Paper discs and foam beads collect in a toy truck's bin, and a nylon net holds them back from the fan. Two identical parts, one on each face of the net, hold it flat and form the bin's front wall.
- Bin: 69 mm wide, 43.5 mm high inside.
- Net: 68 × 43 mm, 0.3 mm thick, limp.
- Two shelf tabs, each 8 mm wide and up to 2.15 mm thick, come through the wall 23 mm either side of the middle, centred 17 mm above the bin's floor. They take screws with 5 mm heads.
- Air: 1.8 l/s, at less than 1 m/s, so that paper falls off.
- Scraps heap up to 20 mm above the floor; most of the open area should lie higher.
- 40,000 a year, for dry indoor use.

To stay under 1 m/s, 1.8 l/s needs more than 1,800 mm² of opening in a wall of 3,000 mm². That leaves only slim bars, which a laser cuts cleanly in 2 mm plywood.

The frame is 68.8 × 43.3 mm, 0.2 mm under the bin's size each way. Six ports, each 20 mm wide, stand in two rows: the lower 11 mm high, the upper 20.5 mm. Together they open 1,885 mm², for 0.95 m/s. The upper row starts 20.5 mm above the floor, so two thirds of the area stays clear of the heap.

The 0.95 m/s holds while all six ports are free. A 20 mm heap buries the lower row, and the upper row's 1,227 mm² then takes the air at up to 1.47 m/s, so paper can cling to the net until the fan stops. No frame cures that: the whole wall above such a heap is only 69 × 23.5 = 1,620 mm², for 1.1 m/s. The kit's instructions must therefore say to switch off and empty the bin when paper clings.

Between the rows runs a bar 7 mm high. It holds the slots for the shelf's tabs and gives the 5 mm screw heads a seat. The upright bars are 2 mm wide and support the net every 22 mm, so it can't belly far toward the fan.

The part in build123d (millimetres):

```python
"""Screen frame. Flat: y up, from 9 mm under the bin's floor. Two of them clamp the net, and are the bin's front wall; the upper ports stay clear of the heap."""

from build123d import *

T = 2
TAB = 8
SLOT_PLAY, END_PLAY = 0.2, 0.3
WHEEL_R = 15.5
AXLE_Z = WHEEL_R
INNER = 69
FLOOR_Z = AXLE_Z - 6.5     # upper face
DECK_Z = FLOOR_Z + 43.5    # lower face
SHELF_Z = FLOOR_Z + 16     # lower face of the shelf whose tabs come through
SHELF_TAB_Z = SHELF_Z + T / 2
ARM_X = 23
PORT_W, PORT_PITCH, PORT_RIM, PORT_BAR = 20, 22, 2.5, 7
SCREEN_R = 1
SCREEN_Z = (FLOOR_Z + DECK_Z) / 2
ABOVE = (Align.CENTER, Align.MIN)


def slots(places, way, length=TAB):
    """Slots for tabs in the open sketch, lying along the way given in degrees."""
    with Locations(*places):
        Rectangle(length + END_PLAY, T + SLOT_PLAY, rotation=way, mode=Mode.SUBTRACT)


def both(x, y):
    return [(-x, y), (x, y)]


rows = [(FLOOR_Z + PORT_RIM, SHELF_TAB_Z - PORT_BAR / 2), (SHELF_TAB_Z + PORT_BAR / 2, DECK_Z - PORT_RIM)]
with BuildPart() as part:
    with BuildSketch():
        with Locations((0, SCREEN_Z)):
            RectangleRounded(INNER - SLOT_PLAY, DECK_Z - FLOOR_Z - SLOT_PLAY, SCREEN_R)
        slots(both(ARM_X, SHELF_TAB_Z), 0)
        for low, high in rows:
            with Locations((0, low)), GridLocations(PORT_PITCH, 0, 3, 1):
                RectangleRounded(PORT_W, high - low, 1, align=ABOVE, mode=Mode.SUBTRACT)
    extrude(amount=T)

result = part.part
```
